Design the body that feeds one spray nozzle under a drone's arm. Heights are from the arm's axis, down being negative.

The arm is a 30 mm tube with a 1 mm wall and an 8 mm hole underneath. A collar on it has a boss that ends at -36, with a 14 mm bore from below and a 3.4 mm cross hole at -28, square to the arm. Your body must locate the collar on the arm and not turn. The hose comes from the hub at -45, through a G1/8 fitting with a 6 mm thread, a flat seal and 13 mm flats.

Below goes a G3/8 cap with its mouth at -73, threaded for 24 mm; its tip seat is at -110.7. On that seat stack a 2 mm tip flange, a seal, a 1.5 mm strainer flange and a seal, all 15 mm across; each seal squeezes to 1.6 mm. The strainer reaches up 27 mm, 9.6 mm thick.

Pressure: 3 bar, 4.5 at most. Pesticides and liquid feed. 300 a year.

Most of this piece is round about one axis, so it is turned, with flats and side holes machined after. Acetal stands up to most spray mixes, cuts cleanly and holds a thread at 4.5 bar.

- **Top:** a 7.8 mm peg enters the arm's hole and so places the collar. Below it a 13.9 mm spigot fills the boss, with an M3 thread across it at -28 that fixes the direction. About 10 mm of solid acetal separates that thread from the port below, so the screw stays dry.
- **Port:** the 24 mm neck has two flats 19 mm apart. One seats the fitting's seal; the pair takes a spanner.
- **Bottom:** the stack is 1.6 + 1.5 + 1.6 + 2 = 6.7 mm, so the nose ends at -104. The G3/8 thread ends near -94, and the nose below it is 14.6 mm.
- **Inside:** a 10 mm bore, 32 mm deep, takes the strainer; a 6.5 mm hole leads on to the port.

The part in FreeCAD (millimetres):

```python
"""Nozzle body. Its peg enters the arm, and so places the holder; the liquid comes in at the side, in the open."""

import FreeCAD as App
import Part
from FreeCAD import Vector

G18 = (9.73, 0.907)
G38 = (16.66, 1.337)
NOZZLE_HOLE = 8  # takes the nozzle body's peg
PORT_CORE, PORT_TAP, PORT_DEPTH = 8.8, 8, 10  # a G1/8 port
HOLDER_BOTTOM = -36
SPIGOT_SCREW = -28
PEG_TOP, SPIGOT_TOP, SPIGOT_D = -13, -17, 13.9
BODY_NECK_D, BODY_FLATS, BODY_PORT, BODY_BORE = 24, 19, -45, 6.5
BODY_TOP, BODY_D, BODY_BOTTOM, BODY_THREAD_END, BODY_END = -54, 28, -72, -94, -104
BODY_NOSE_D, BODY_RELIEF, STRAINER_BORE, STRAINER_DEPTH = 14.6, 2.5, 10, 32
FLIP = App.Rotation(Vector(1, 0, 0), 180)
NOZZLE_PORT = App.Placement(Vector(-BODY_FLATS / 2, 0, BODY_PORT), App.Rotation(Vector(0, 1, 0), -90))


def turned(points):
    """A turned piece, from (radius, height) round its outline."""
    outline = [Vector(r, 0, z) for r, z in points]
    face = Part.Face(Part.makePolygon(outline + outline[:1]))
    return face.revolve(Vector(0, 0, 0), Vector(0, 0, 1), 360)


def drilled(d, depth):
    """A blind hole down from z = 0 with its drill's point."""
    return turned([(0, 0), (d / 2, 0), (d / 2, -depth), (0, -depth - 0.3 * d)])


def pipe_port():
    """A blind G1/8 port down from z = 0."""
    tap = Part.makeCylinder(G18[0] / 2, PORT_TAP, Vector(0, 0, -PORT_TAP))
    return drilled(PORT_CORE, PORT_DEPTH).fuse(tap).removeSplitter()


PEG_D = NOZZLE_HOLE - 0.2
BODY_UPPER = [(PEG_D / 2 - 0.5, PEG_TOP), (PEG_D / 2, PEG_TOP - 0.5), (PEG_D / 2, SPIGOT_TOP), (SPIGOT_D / 2 - 0.8, SPIGOT_TOP), (SPIGOT_D / 2, SPIGOT_TOP - 0.8), (SPIGOT_D / 2, HOLDER_BOTTOM),
              (BODY_NECK_D / 2, HOLDER_BOTTOM), (BODY_NECK_D / 2, BODY_TOP), (BODY_D / 2, BODY_TOP - 2)]
z = BODY_BOTTOM - BODY_RELIEF  # the thread's run-out
BODY_LOWER = [(BODY_NOSE_D / 2, BODY_END), (BODY_NOSE_D / 2, BODY_THREAD_END), (G38[0] / 2, BODY_THREAD_END + 1), (G38[0] / 2, z), (BODY_NOSE_D / 2, z), (BODY_NOSE_D / 2, BODY_BOTTOM),
              (BODY_D / 2 - 3, BODY_BOTTOM), (BODY_D / 2, BODY_BOTTOM + 3)]

body = turned([(0, PEG_TOP), *BODY_UPPER, *BODY_LOWER[::-1], (0, BODY_END)])
for x in (BODY_FLATS / 2, -BODY_FLATS / 2 - BODY_D):
    body = body.cut(Part.makeBox(BODY_D, BODY_D, HOLDER_BOTTOM - BODY_TOP, Vector(x, -BODY_D / 2, BODY_TOP)))  # for the fitting's seal and a spanner
body = body.cut(pipe_port().transformed(NOZZLE_PORT.toMatrix()))
body = body.cut(Part.makeCylinder(STRAINER_BORE / 2, STRAINER_DEPTH, Vector(0, 0, BODY_END)))
passage = drilled(BODY_BORE, BODY_PORT - BODY_END)
body = body.cut(passage.transformed(App.Placement(Vector(0, 0, BODY_END), FLIP).toMatrix()))
body = body.cut(Part.makeCylinder(1.5, 2 * SPIGOT_D, Vector(0, -SPIGOT_D, SPIGOT_SCREW), Vector(0, 1, 0)))

result = body
Part.show(result)
```
